Design the housing of a small box that works a wall switch, for dry rooms, 200,000 a year, inside a 40 mm cube. From the middle of the front face, with x toward the arm, y toward the wall and z up, it holds a 12.8 mm button with a 14.4 × 1.1 mm flange and a 2 mm key reaching 1.2 mm further toward −x; a 10.4 mm wide arm, outer face at x 17.5, that slides along y and stops on the housing at y 1.6 with 13 N; and the arm's foot, radius 6.65 about x 12.65, back from y 17.5. A 32 mm high drive frame enters from behind, with a plate at x 9.4 to 10.6, a motor 10 mm deep and 12 mm high about y 11, z −8.63 that runs from the plate to x −14.6 and needs backing at its free end, a board at x 0.4 to 1.2 from y 3.35, and hooks at x −6 to 2.8, y 32.4 to 33.5, z ±16.44. The back steps forward to y 24.5 beyond x 4, and a battery cover fills x below −11.6 from y 17.3, with 2.2 mm catches at x −10.4, y 25.8, z ±16.37.

The drive arrives as one unit from behind, so the housing is a cup open toward the wall, injection moulded in ABS with 1.3 mm walls and half a degree of draft. The arm's slot opens at the step and leaves 0.2 mm or more on each side, so the arm touches the housing only at its front stop.

The button's hole is 13.2 mm, smaller than the flange, which keeps the button captive. A collar 1.9 mm high guides the flange, and a gap in it takes the key.

Ribs on the inside of the face locate the plate and the board with 0.1 mm on each side. Their ends are bevelled by 0.6 mm because the frame meets them out of sight. The hooks snap into grooves that run out at the cover's opening, so slides can form them from there. Two windows take the cover's catches.

CAD program (CadQuery, mm):

```python
"""Shell."""

import math
import cadquery as cq

SIZE = 34.5  # width and height at half depth, and the depth
CORNER = 5.5
FACE_EDGE = 0.6
STEP_EDGE = 0.3
WALL = 1.3
ROOM_CORNER = 4.0
ROOM_EDGE = 0.5
DRAFT = 0.5  # degrees, on the deep walls of the mouldings
LEAN = math.tan(math.radians(DRAFT))
SEAM = 0.1  # between pieces that stand still
PLAY = 0.2  # between mouldings that slide
LEAD_IN = 0.3
RIB_LEAD_IN = 0.6  # on the ribs that the drive meets unseen, deep in the shell
STEP_X = 4.0  # the base ends here
STEP_Y = 24.5  # depth of the arm's side
BUTTON_HOLE = 13.2
BUTTON_FLANGE_D = 14.4
BUTTON_FLANGE = 1.1
BUTTON_PIP = (3.2, 0.45)  # diameter and height; it presses the switch, and then lands on the board's edge beside it
BUTTON_KEY = (1.2, 2.0)  # length and width; it keeps the button from spinning
BUTTON_PLAY = 0.1  # before the pip meets the switch
COLLAR_HEIGHT = 1.9  # guides the flange
RIB = 0.9
SWITCH_CLICK = 0.25  # the switch makes here
BUTTON_TRAVEL = BUTTON_PLAY + SWITCH_CLICK + 0.15  # the stop lies 0.15 past the click
PLUNGER_Y = WALL + BUTTON_FLANGE + BUTTON_PIP[1] + BUTTON_PLAY
COVER_X = -11.6
COVER_Y = 17.3
COVER_CORNER = 1.5
CATCH_Y = 25.8  # middle of the cover's catch and of its window
WINDOW_X = (-10.6, -9.6)
WINDOW_WIDTH = 2.4
BARB = 0.35
LATCH_PLAY = 0.15  # behind every barb, so that it drops in
PLATE = 1.2
BULKHEAD_X = (9.4, 10.6)  # carries the motor and the gears
POCKET_Y = 17.3  # floor of the pocket for the arm's foot
GUIDE_RIB_END = 14.0  # ribs in the shell on both sides of the bulkhead
CRADLE_X = -11.0  # a rib in the shell backs the motor's free end
CRADLE = (1.1, 5.0)
HOOK_X = (-6.0, 2.8)  # hooks that hold the chassis in the shell
HOOK_Y = (32.4, 33.5)
ARM_X = 17.5
ARM_WIDTH = 10.4
SLOT_Y = 1.6
RUNNER = (2.7, 4.2)  # depth of the faces that slide on the slideway's lips and on its floor
FOOT_CENTRE = 4.85  # under the outer face
FOOT_R = 6.65
POCKET_R = FOOT_R + 0.3
GUIDE_PLAY = 0.1
GUIDE_FLOOR = ARM_X - RUNNER[1] - GUIDE_PLAY
MODULE = 0.6
RACK_LINE = -7.8  # z of the rack's pitch line
GEAR_TEETH = 10
GEAR_SHIFT = 0.3
GEAR_R = GEAR_TEETH * MODULE / 2
CENTRES = 7.6
MESH_ANGLE = 18
MOTOR_Y = 11.0
GEAR_AT = (MOTOR_Y + CENTRES * math.cos(math.radians(MESH_ANGLE)), RACK_LINE - GEAR_R - GEAR_SHIFT * MODULE)
MOTOR_AT = (MOTOR_Y, GEAR_AT[1] + CENTRES * math.sin(math.radians(MESH_ANGLE)))
MOTOR_SECTION = (12.0, 10.0)
BOARD_X = 0.4
BOARD_T = 0.8
BOARD_FRONT = PLUNGER_Y - BUTTON_PLAY + BUTTON_TRAVEL  # this edge is the button's stop
BOARD_RIB = (1.1, 2.0)  # two of these in the shell hold its front edge
BOARD_RIB_Z = 10.0
BOARD_RIB_END = BOARD_FRONT + 1.6


def half(y):
    """Half the shell's width at depth y."""
    return SIZE / 2 + (y - SIZE / 2) * LEAN


def block(x, y, z):
    """A box from one x, y and z to another."""
    return (
        cq.Workplane("XY")
        .box(abs(x[1] - x[0]), abs(y[1] - y[0]), abs(z[1] - z[0]), centered=False)
        .translate((min(x), min(y), min(z)))
    )


def about(middle, width):
    return middle - width / 2, middle + width / 2


def rounded_square(y, width, corner):
    """A section for a loft from Workplane("XZ"), at depth y."""
    return cq.Sketch().rect(width, width).vertices().fillet(corner).moved(cq.Location(cq.Vector(0, 0, -y)))


def drafted_square(inset, corner, front, back, edge):
    """The shell's outside, or a surface that far inside it, from one depth to another; edge rounds it at the front."""
    sections = [rounded_square(y, 2 * (half(y) - inset), corner + half(y) - SIZE / 2) for y in (front, back)]
    return cq.Workplane("XZ").placeSketch(*sections).loft(ruled=True).faces("<Y").edges().fillet(edge)


def hook_groove(side):
    """The groove for a hook, which runs out at the cell cover."""
    end, wall = HOOK_X[1] + PLAY, half(HOOK_Y[1]) - WALL
    front, back, lean = HOOK_Y[0], HOOK_Y[1] + LATCH_PLAY, (end + SIZE) * LEAN
    return (
        cq.Workplane("XY", origin=(0, 0, side * (wall + BARB)))
        .polyline([(end, front), (end, back), (-SIZE, back), (-SIZE, front - 2 * lean)])
        .close()
        .extrude(-side * (WALL + BARB))
    )


def mouth(y, x):
    """The lead-in on the shell's inner edge, where its wall ends at depth y, from one x to another."""
    sections = [
        rounded_square(y + flare - LEAD_IN, 2 * (half(y) - WALL + flare), ROOM_CORNER + half(y) - SIZE / 2 + flare)
        for flare in (-LEAD_IN, LEAD_IN)
    ]
    funnel = cq.Workplane("XZ").placeSketch(*sections).loft(ruled=True)
    return funnel.intersect(block(x, (0, 2 * SIZE), (-SIZE, SIZE)))


def drafted_rib(x, z, size, end):
    """A rib on the inside of the face."""
    return cq.Workplane("ZX", origin=(x, WALL, z)).rect(size[1], size[0]).extrude(end - WALL, taper=DRAFT)


def guide_rib(x, z, size, end, toward):
    """A rib on the inside of the face, whose end is bevelled toward the plate that it guides."""
    return drafted_rib(x, z, size, end).faces(">Y").edges(">X" if toward > 0 else "<X").chamfer(RIB_LEAD_IN)


step = (
    cq.Workplane("XY")
    .polyline([(STEP_X + (SIZE - STEP_Y) * LEAN, STEP_Y), (SIZE, STEP_Y), (SIZE, SIZE), (STEP_X, SIZE)])
    .close()
    .extrude(SIZE, both=True)
)
shell = (
    drafted_square(0, CORNER, 0, SIZE, FACE_EDGE)
    .cut(step)
    .faces("|Y")
    .faces(">Y[1]")
    .edges("not <X")
    .fillet(STEP_EDGE)
)
shell = shell.cut(drafted_square(WALL, ROOM_CORNER, WALL, SIZE, ROOM_EDGE))
shell = shell.cut(mouth(STEP_Y, (STEP_X + PLATE, SIZE))).cut(mouth(SIZE, (-SIZE, SIZE)))

# the cell cover's place
cover_opening = (
    cq.Workplane("XY")
    .polyline([(COVER_X - (SIZE - COVER_Y) * LEAN, COVER_Y), (COVER_X, SIZE), (-SIZE, SIZE), (-SIZE, COVER_Y)])
    .close()
    .extrude(SIZE, both=True)
    .edges("|Z")
    .edges("<Y")
    .edges(">X")
    .fillet(COVER_CORNER)
)
shell = shell.cut(cover_opening)

slot = [(y, ARM_WIDTH / 2 + PLAY + (y - SLOT_Y) * LEAN) for y in (SLOT_Y, SIZE)]  # the arm runs clear of its sides
shell = shell.cut(
    cq.Workplane("YZ", origin=(GUIDE_FLOOR, 0, 0))
    .polyline(slot + [(y, -z) for y, z in reversed(slot)])
    .close()
    .extrude(SIZE)
)
pocket = (  # room for the top of its foot
    cq.Workplane("XZ", origin=(ARM_X - FOOT_CENTRE, POCKET_Y, 0))
    .moveTo(-POCKET_R, 0)
    .threePointArc((0, POCKET_R), (POCKET_R, 0))
    .close()
    .extrude(POCKET_Y - SIZE)
)
shell = shell.cut(pocket)

collar = (  # collar round the button's flange
    cq.Workplane("XZ", origin=(0, WALL, 0))
    .circle(BUTTON_FLANGE_D / 2 + PLAY + RIB)
    .circle(BUTTON_FLANGE_D / 2 + PLAY)
    .extrude(-COLLAR_HEIGHT)
    .cut(block((-SIZE, 0), (0, SIZE), about(0, BUTTON_KEY[1] + 2 * PLAY)))
)
shell = shell.union(collar)
shell = shell.cut(cq.Workplane("XZ").circle(BUTTON_HOLE / 2).extrude(-WALL))
shell = shell.union(drafted_rib(CRADLE_X, MOTOR_AT[1], CRADLE, MOTOR_Y - MOTOR_SECTION[1] / 2 - PLAY))

for side in (-1, 1):
    board_rib_x = BOARD_X + BOARD_T / 2 + side * (BOARD_T / 2 + SEAM + BOARD_RIB[0] / 2)
    shell = shell.union(guide_rib(board_rib_x, BOARD_RIB_Z, BOARD_RIB, BOARD_RIB_END, -side))
    for z in about(0, 2 * (half(0) - WALL)):  # beside the bulkhead
        shell = shell.union(
            guide_rib(sum(BULKHEAD_X) / 2 + side * (PLATE + SEAM), z, (PLATE, 2 * RIB), GUIDE_RIB_END, -side)
        )
    shell = shell.cut(hook_groove(side))
    shell = shell.cut(block(WINDOW_X, about(CATCH_Y, WINDOW_WIDTH), (0, side * SIZE)))  # window for the cover's barb

result = shell
```
